The yoke carries a tilting camera and is itself rolled by a motor behind it. Datum: where the roll axis (y, aft) and the pitch axis (x) cross.

- Roll motor: its turning face is at y 16.5. Pitch motor: its fixed face is at x 19.5. Each has a 6 mm pilot, two M1.6 threads 11 mm apart and a 4 mm bore.
- Far side: the camera ends at x −15.3 in a bearing of 3 mm bore. It also needs a fixed 1.5 mm stop pin, 5.5 mm behind the axis.
- The camera sweeps 12.2 mm behind the pitch axis.
- A 3 mm pin, 11 mm beside the roll axis, must point aft as roll stop.
- Leads of up to 1.3 mm run from the roll motor's bore to the pitch motor's.
- At any roll up to 45°, whatever rises 15 mm above the datum must stay within 23.9 mm of a vertical axis at y 6.

Landing load 3 N; 2,000 a year.

Both motor seats must be square to each other, so the yoke is milled from one block of 6061, with reamed pilot bores. Beam and ears are 3 mm thick. The beam's inner face at y 13.5 leaves 1.3 mm behind the camera. The ears end in a 9 mm radius, as square corners would leave the allowed circle when rolled.

The idler ear's inner face stands at x −16.5, 1.2 mm from the camera. Its 3.1 mm hole is loose on a 2.99 mm pin, which is bonded in last, where the motor's axis puts it. So the two ears need not be bored in line. The pitch stop's pin is bonded too; the roll stop's is pressed.

Leads lie in a groove 1.6 mm deep along the beam, pass a window in the motor's ear, and run in a second groove on its outside to the pitch bore. Screw heads are sunk clear of them.

The model, in CadQuery:

```python
"""Yoke. Built about the point where the roll and pitch axes cross."""

import cadquery as cq

SIDES = (1, -1)
M16_CLEAR = 1.8
GM_L = 9
GM_PCD = 11
PILOT_D = 6
CAMERA_SEAT = 10.5
YOKE_T = 3
YOKE_H = 16
EAR_R = 9
YOKE_BACK = 16.5
YOKE_IN = CAMERA_SEAT + GM_L
IDLER_IN = 16.5
PIN_HOLE = 2.98
STOP_R = 11
PITCH_STOP_HOLE = 1.55
PITCH_STOP_R = 5.5
IDLER_PIN_HOLE = 3.1
YOKE_CORNER, MICRO_HEAD = 3, 3.6
BEAM_GROOVE, EAR_GROOVE, EAR_WINDOW = (6.4, 1.6, 11), (3.4, 1.7), (7.5, 12.8)  # the harness's way to the pitch axis

HEAD_SEAT = 1.4
ROLL_HEAD_SEAT = 1

out, idler, beam = YOKE_IN + YOKE_T, -IDLER_IN - YOKE_T, YOKE_BACK - YOKE_T
gimbal_screws = [(0, side * GM_PCD / 2) for side in SIDES]

# The ear outline, run over the full width
back = cq.Workplane("XY").box(out - idler, YOKE_BACK, YOKE_H, centered=False).translate((idler, 0, -YOKE_H / 2))
yoke = (
    cq.Workplane("YZ", origin=(idler, 0, 0))
    .circle(EAR_R)
    .extrude(out - idler)
    .union(back)
    .edges("|X")
    .edges("<Y")
    .fillet(3)
    .edges("|Z and >Y")
    .fillet(YOKE_CORNER)
)

# The opening between the ears
opening = (
    cq.Workplane("XY")
    .box(YOKE_IN + IDLER_IN, beam + EAR_R + 1, 2 * EAR_R + 2, centered=False)
    .translate((-IDLER_IN, -EAR_R - 1, -EAR_R - 1))
    .edges("|Z and >Y")
    .fillet(YOKE_CORNER)
)
yoke = yoke.cut(opening)

# Screws: pitch from outside the ear, roll from inside the beam
ear_face = cq.Workplane("YZ", origin=(out, 0, 0))
beam_face = cq.Workplane("XZ", origin=(0, beam, 0))
idler_face = cq.Workplane("YZ", origin=(-IDLER_IN, 0, 0))
yoke = (
    yoke.copyWorkplane(ear_face)
    .pushPoints(gimbal_screws)
    .cboreHole(M16_CLEAR, MICRO_HEAD, HEAD_SEAT, YOKE_T)
    .copyWorkplane(beam_face)
    .pushPoints(gimbal_screws)
    .cboreHole(M16_CLEAR, MICRO_HEAD, ROLL_HEAD_SEAT, YOKE_T)
)

# The harness's grooves and window
ear_groove = (
    cq.Workplane("YZ", origin=(out, 0, 0))
    .center(EAR_WINDOW[1] / 2, 0)
    .rect(EAR_WINDOW[1], EAR_GROOVE[0])
    .extrude(-EAR_GROOVE[1])
    .edges("|X")
    .fillet(1.6)
)
ear_window = (
    cq.Workplane("YZ", origin=(out, 0, 0))
    .center(sum(EAR_WINDOW) / 2, 0)
    .rect(EAR_WINDOW[1] - EAR_WINDOW[0], EAR_GROOVE[0])
    .extrude(-YOKE_T - YOKE_CORNER)
    .edges("|X")
    .fillet(1.6)
)
beam_groove = (
    cq.Workplane("XZ", origin=(0, beam, 0))
    .center(BEAM_GROOVE[2] / 2, 0)
    .rect(BEAM_GROOVE[2] + BEAM_GROOVE[0], BEAM_GROOVE[0])
    .extrude(-BEAM_GROOVE[1])
    .edges("|Y")
    .fillet(BEAM_GROOVE[0] / 2 - 0.01)
)
yoke = yoke.cut(ear_groove).cut(ear_window).cut(beam_groove)

# Pilots, pins and stops
yoke = (
    yoke.copyWorkplane(ear_face)
    .pushPoints([(0, 0)])
    .hole(PILOT_D, YOKE_T)
    .copyWorkplane(beam_face)
    .pushPoints([(0, 0)])
    .hole(PILOT_D, YOKE_T)
    .copyWorkplane(beam_face)
    .pushPoints([(-STOP_R, 0)])
    .hole(PIN_HOLE, YOKE_T)
    .copyWorkplane(idler_face)
    .pushPoints([(0, 0)])
    .hole(IDLER_PIN_HOLE, YOKE_T)
    .copyWorkplane(idler_face)
    .pushPoints([(PITCH_STOP_R, 0)])
    .hole(PITCH_STOP_HOLE, YOKE_T)
)

result = yoke
```
